The right side of our cabinet's base needs closing, and the nitrogen line enters there. The opening lies between welded 304 tubes, 25.4 mm square with 3 mm outer corners. It is 599.2 mm from front to rear and 231.9 mm high. The closure is permanent and must be flush with the tubes outside.

Take the opening's lower front corner as datum. A threaded coupling, 20 mm in diameter with a 25 mm rim outside, passes through at 519.6 mm to the rear and 154.6 mm up, and is welded there. It carries a filter regulator of 220 g, centred 29 mm outside the skin.

No open joint may remain round it. The outside is wiped with alcohol. Quantity: 60 a year.

A flat sheet set between tubes has only its thin edge to weld and warps easily. This one is a shallow pan: 1.21 mm 304 with a 9 mm flange on all four sides. The flanges lie along the tubes, stiffen the edges and give the welder a face to line up.

The pan measures 598.6 × 231.3 mm, 0.6 mm less than the opening each way. It is pushed into the lower front corner, so the whole gap falls on the rear and upper sides, where weld stitches bridge it and sealant closes the rest. The coupling's place is also taken from that corner, so the gap doesn't shift it.

The coupling's hole is 20.3 mm, which leaves 0.15 mm all round and stays hidden under the 25 mm rim. The regulator's 2.2 N at 29 mm is only 0.06 N m.

Laser cutting and folding suit the quantity. All bends share one inside radius of 1.6 mm, and the corners are left open so the flanges fold without tearing. That leaves a hole through each corner, from 2.8 mm square at the lower front to 3.4 mm at the upper rear. The welder must close all four with filler rod, and sealant must then run round the whole seam, front and lower sides included, or the joint stays open.

The model, in build123d:

```python
"""Inlet skin. The origin is the middle of the pan's outer face, not the opening's corner; x runs to the rear, y up and z outward."""

from build123d import *

T, BEND_R = 1.21, 1.6  # sheet thickness and inside bend radius
FOLD = T + BEND_R
TUBE = 25.4
HALF = TUBE / 2
DEPTH = 650
HEIGHT = 1700
FOOT_H = 50
LOW_Z, MID_Z, TOP_Z = FOOT_H + HALF, 320, HEIGHT - T - HALF  # rail centres
CROSS_L = DEPTH - 2 * TUBE
STRUT_L = MID_Z - LOW_Z - TUBE
SKIN_D, SEAM = 9, 0.6  # a skin is pushed into its lower front corner; the welds bridge the fit-up gap on the far sides
SKIN_W, SKIN_Y, SKIN_ZS = CROSS_L - SEAM, (DEPTH - SEAM) / 2, ((LOW_Z + MID_Z - SEAM) / 2, (MID_Z + TOP_Z - SEAM) / 2)
GAS_Y = 545
GAS_Z = 230
COUPLING_D = 20


def folded(length, *outside):
    """A strip along x, folded to a line of (y, z) points on its outside."""
    with BuildPart() as strip:
        with BuildSketch(Plane.YZ):
            with BuildLine():
                FilletPolyline(*outside, radius=FOLD)
                offset(amount=T, side=Side.RIGHT)
            make_face()
        extrude(amount=length / 2, both=True)
    return strip.part


def channel(length, width, depth, lip=0):
    line = [(-width / 2, -depth), (-width / 2, 0), (width / 2, 0), (width / 2, -depth)]
    return folded(length, *([(lip - width / 2, -depth), *line, (width / 2 - lip, -depth)] if lip else line))


def pan(w, h, depth, lip=0):
    """Four flanges; lip turns the two along x inward."""
    with BuildPart() as tray:
        add(channel(w - 2 * FOLD, h, depth, lip))
        add(channel(h - 2 * FOLD, w, depth), rotation=(0, 0, 90))
    return tray.part


def make_base_skin():
    return pan(SKIN_W, STRUT_L - SEAM, SKIN_D)


with BuildPart() as skin:
    add(make_base_skin())
    with Locations((GAS_Y - SKIN_Y, GAS_Z - SKIN_ZS[0])):
        Hole(COUPLING_D / 2 + 0.15)

result = skin.part
```
